- Purpose: centre and seal the end of a cylinder tube on its cover, let the air through, and stop the piston.
- Datum: floor of the cover's recess, on the tube's axis, positive into the tube.
- Cover: a 5.00 mm seat, 3.5 mm deep below the floor. Air arrives at its bottom. The joint is never opened.
- Tube: 10 mm bore, 12 mm outside. Its end is clamped toward the floor and must come to rest at 1.2 mm.
- Seal: an O-ring of 8 x 1 mm, centred at 5 mm.
- Piston: an 8.8 mm rubber bumper lands at 7.4 mm with up to 55 N. A 5 mm knob reaches 1.2 mm past it.
- Proof pressure 1.05 MPa; -10 to 60 °C.
- 20,000 a year.

Tube, seal and seat must share one axis, so this is a turned piece of 6061-T6, with nose, groove, flange and shank cut in one chucking, then anodised.

The 5.02 mm shank presses into the seat with 0.02 mm of interference, and sealant closes the joint. It is 2.5 mm long, which leaves the bottom of the seat open to the air. A 12 mm flange, 1.2 mm thick, is trapped under the tube's end, so the press fit needn't hold the spigot against pressure.

The 9.9 mm nose centres the tube. Its groove is 8.4 mm in diameter, leaving 0.8 mm for the 1 mm cord, a squeeze of 20 %. A 2.5 mm bore carries the air and widens to 6 mm for the last 5 mm, so the knob enters freely. The bumper then lands on the ring of metal around that room.

CAD program (build123d, mm):

```python
"""Spigot. Origin: under the flange; the nose points along +z and the shank along -z."""

from build123d import *

TUBE_D = 12
AIR_D = 2.5  # bore that carries the air into the tube
RECESS_DEPTH = 5
SEAT_D = 5
MOUTH = 0.3  # lead-in chamfer of the shank and the nose
SHANK_D, SHANK_L, FLANGE_D, FLANGE_T = SEAT_D + 0.02, 2.5, TUBE_D, 1.2
SPIGOT_D, SPIGOT_OUT = 9.9, 2.4
SPIGOT_L = SPIGOT_OUT + RECESS_DEPTH
GASKET_Z, GASKET_GROOVE_D, GASKET_GROOVE_W = 5, 8.4, 1.4
KNOB_ROOM_D, KNOB_ROOM_DEPTH = 6, 5


def half_section(points):
    """Half of a round piece's section, from (diameter, z) points."""
    with BuildSketch(Plane.XZ) as section:
        Polygon(*[(d / 2, z) for d, z in points], align=None)
    return section.sketch


def plain_ring(outside, bore, thickness, edge=0):
    with BuildPart() as ring:
        with BuildSketch():
            Circle(outside / 2)
            Circle(bore / 2, mode=Mode.SUBTRACT)
        extrude(amount=thickness)
        if edge:
            chamfer(ring.edges().filter_by(GeomType.CIRCLE), edge)
    return ring.part


room_z = SPIGOT_L - KNOB_ROOM_DEPTH
with BuildPart() as spigot:
    revolve(half_section([(AIR_D, -SHANK_L), (SHANK_D - 2 * MOUTH, -SHANK_L), (SHANK_D, MOUTH - SHANK_L), (SHANK_D, 0), (FLANGE_D, 0), (FLANGE_D, FLANGE_T),
                          (SPIGOT_D, FLANGE_T), (SPIGOT_D, SPIGOT_L - MOUTH), (SPIGOT_D - 2 * MOUTH, SPIGOT_L),
                          (KNOB_ROOM_D, SPIGOT_L), (KNOB_ROOM_D, room_z), (AIR_D, room_z)]), Axis.Z)
    with Locations((0, 0, GASKET_Z - GASKET_GROOVE_W / 2)):
        add(plain_ring(TUBE_D, GASKET_GROOVE_D, GASKET_GROOVE_W), mode=Mode.SUBTRACT)

result = spigot.part
```
